In a two-ring compression fitting, this is the ring that holds the tube. The tube is annealed stainless, 6.35 ±0.13 mm and up to 90 HRB, and 351 bar, the rating at room temperature, tries to push it out with about 1.1 kN. Ahead lies the sealing ring, 9.0 mm outside, with a rear mouth that narrows from 8.0 to 6.5 mm at 40° to the axis. Behind is the nut's shoulder, sloping 15° from square, inside a 9.8 mm core.

The shoulder pushes with about 10 kN, and the two rings close up by some 0.7 mm. The push must go through the mouth, never through the sealing ring's rear face. Lying loose in the nut, the ring must still let the tube in. It works at up to 538 °C, where the rating falls to 267 bar, and is made 5,000 times a year, cheaply enough that a special hardening treatment is unwelcome.

Biting into the tube takes a harder ring. I get that from cold-drawn 316 bar with a yield of 690 MPa, which avoids a separate hardening step. The barrel is 8.0 mm outside and 6.5 inside, so 10 kN gives 585 MPa. That margin is small and needs pull-out trials. At 538 °C the yield drops to about 550 MPa, so the margin is gone: the ring gives a little and loses some of the push. The pressure there adds only 0.85 kN, or 50 MPa in the barrel, but the trials must include joints that have been held at 538 °C.

The nose tapers at 25° to 7.2 mm. It is flatter than the 40° mouth, so the tip touches first and is bent down onto the tube. A 9.5 mm flange, 0.6 mm thick at its rim, centres the ring in the nut's core. It starts 1.02 mm behind the sealing ring, so 0.3 mm should remain after tightening.

The rear face slopes 15° to seat on the shoulder. A loose ring drops 0.15 mm, and the 0.3 mm lead-in at its bore covers that. It is turned in one chucking, and the parting blade finishes the drive face.

The part in CadQuery (millimetres):

```python
"""Back ferrule."""

from math import radians, tan
import cadquery as cq

TUBE_BORE = 6.5  # takes 1/4 inch tube to ASTM A269, 6.35 +-0.13
BORE_CHAMFER = 0.3
BF_NOSE_D = 7.2
BF_D, BF_L, BF_NOSE_ANGLE = 8, 2.4, 25
BF_FLANGE_D, BF_FLANGE_L = 9.5, 0.9  # centred by the nut's core; clear of the sealing ring when made up
BF_LEAD_D = TUBE_BORE + 2 * BORE_CHAMFER  # lead-in for the tube
DRIVE_ANGLE = 15  # the nut's shoulder centres the back ferrule


def slope(angle):
    return tan(radians(angle))


def cone_length(large, small, angle):
    return (large - small) / 2 / slope(angle)


def section(*points):
    """A half section to revolve, from corners given as (diameter, z)."""
    return cq.Workplane("XZ").polyline([(d / 2, z) for d, z in points]).close()


drive, nose = cone_length(BF_FLANGE_D, BF_LEAD_D, 90 - DRIVE_ANGLE), cone_length(BF_D, BF_NOSE_D, BF_NOSE_ANGLE)
ferrule = section(
    (BF_LEAD_D, 0), (BF_FLANGE_D, drive), (BF_FLANGE_D, BF_FLANGE_L), (BF_D, BF_FLANGE_L), (BF_D, BF_L - nose),
    (BF_NOSE_D, BF_L), (TUBE_BORE, BF_L), (TUBE_BORE, BORE_CHAMFER),
).revolve(360, (0, 0, 0), (0, 1, 0))

result = ferrule
```
